Please lay out the tray that hangs under a quadcopter's frame. Datum: craft centre, y to the nose. It is held by four M3 posts at (±19, ±28). A 230 g battery, 108 mm long in x and 35 mm wide, is strapped against its underside by a 20 mm strap; a hard landing loads it with 6 g. The battery's plug pair, 15.5 mm wide, mates at x = 68 on top and must be tied down, clear of the propellers. A camera hangs from M2 screws on a 34 mm square about (0, 66), and a rangefinder from M2 screws at (±10, 33), its lead rising at y = 43. A load bracket, pulled with up to 20 N, takes M3 screws at (±5, -25). A screwdriver needs a clear way 7 mm across, upward at (±27.5, ±27.5). Cables run down both sides. One per craft, 300 a year.

The screwdriver paths fix the outline. A plain rectangle would cover them, so the tray is a cross: a spine 47 mm wide from y = -33 to 88 and a body 60 × 46 mm, which leaves 4 mm from each driver's axis to the nearest edge. All of it is flat, so it is routed from 2 mm phenolic laminate.

The landing load is 0.23 kg × 59 m/s² = 14 N. The strap takes it through two slots 3 mm wide at y ±19, just outside the battery's sides. A tongue 19 mm wide reaches to x = 68 under the plug. Notches at x = 61 narrow it to the plug's 15.5 mm, so the tie can't slide off. A 17 × 9 mm slot at y = 43 passes the rangefinder's lead, 3.3 mm holes at (±25, ±18) take cable ties, and rounded windows over the camera and the battery save mass.

CAD program (build123d, mm):

```python
"""Battery tray. A cross: a driver passes its four corners on the way to screws in the frame above. A tongue at the right carries the battery's plug, an XT60."""

from build123d import *

SIDES = (-1, 1)
M2_HOLE, M3_HOLE = 2.4, 3.3  # stock drills
SHEET = 2  # thickness of the laminate
RELIEF = 1.25  # radius of the notches' routed inside corners
CABLE_SLOT = (17, 9)
TRAY, TRAY_PITCH, TRAY_SPINE_W, TRAY_ENDS = (60, 46), (38, 56), 47, (-33, 88)
TRAY_TIES = (50, 36)  # holes for cable ties
TONGUE_END, TONGUE_W, TONGUE_NOTCH = 68, 19, 5  # the XT60's seat
BATTERY = (108, 35, 32)
STRAP_W = 20
BRACKET_HOLE = (5, -25)
CAMERA_Y = 66
CAMERA_PITCH = 34
RANGER_Y = 33
RANGER_PITCH = 20
RANGER_SLOT_Y = RANGER_Y + 10  # its lead's way up through the tray
XT60 = (11, 15.5, 8.2)
PACK_TIE_X = TONGUE_END - 7


def grid(x, y, at=(0, 0)):
    """The four corners of a hole pattern."""
    return [(at[0] + i * x / 2, at[1] + j * y / 2) for i in SIDES for j in SIDES]


def pair(x, y):
    return [(-x, y), (x, y)]


TRAY_HOLES = grid(*TRAY_PITCH)
SENSOR_HOLES = grid(CAMERA_PITCH, CAMERA_PITCH, (0, CAMERA_Y)) + pair(RANGER_PITCH / 2, RANGER_Y)

with BuildPart() as tray:
    with BuildSketch() as plan:
        Rectangle(*TRAY)
        with Locations((0, sum(TRAY_ENDS) / 2)):
            Rectangle(TRAY_SPINE_W, TRAY_ENDS[1] - TRAY_ENDS[0])
        Rectangle(TONGUE_END, TONGUE_W, align=(Align.MIN, Align.CENTER))
        fillet(plan.vertices(), 3)
        with Locations(*[(PACK_TIE_X, s * (XT60[1] + TONGUE_NOTCH) / 2) for s in SIDES]):
            RectangleRounded(TONGUE_NOTCH, TONGUE_NOTCH, RELIEF, mode=Mode.SUBTRACT)  # the tie can't slide off
        with Locations(*[(0, s * (BATTERY[1] + 3) / 2) for s in SIDES]):
            SlotCenterToCenter(STRAP_W, 3, mode=Mode.SUBTRACT)  # for the strap
        with Locations((0, CAMERA_Y)):
            RectangleRounded(24, 26, 5, mode=Mode.SUBTRACT)  # lightening
        with Locations(*pair(13, 0)):
            RectangleRounded(20, 18, 5, mode=Mode.SUBTRACT)
        with Locations((0, RANGER_SLOT_Y)):
            SlotOverall(*CABLE_SLOT, mode=Mode.SUBTRACT)
        with Locations(*TRAY_HOLES, *pair(*BRACKET_HOLE), *grid(*TRAY_TIES)):
            Circle(M3_HOLE / 2, mode=Mode.SUBTRACT)
        with Locations(*SENSOR_HOLES):
            Circle(M2_HOLE / 2, mode=Mode.SUBTRACT)
    extrude(amount=SHEET)

result = tray.part
```
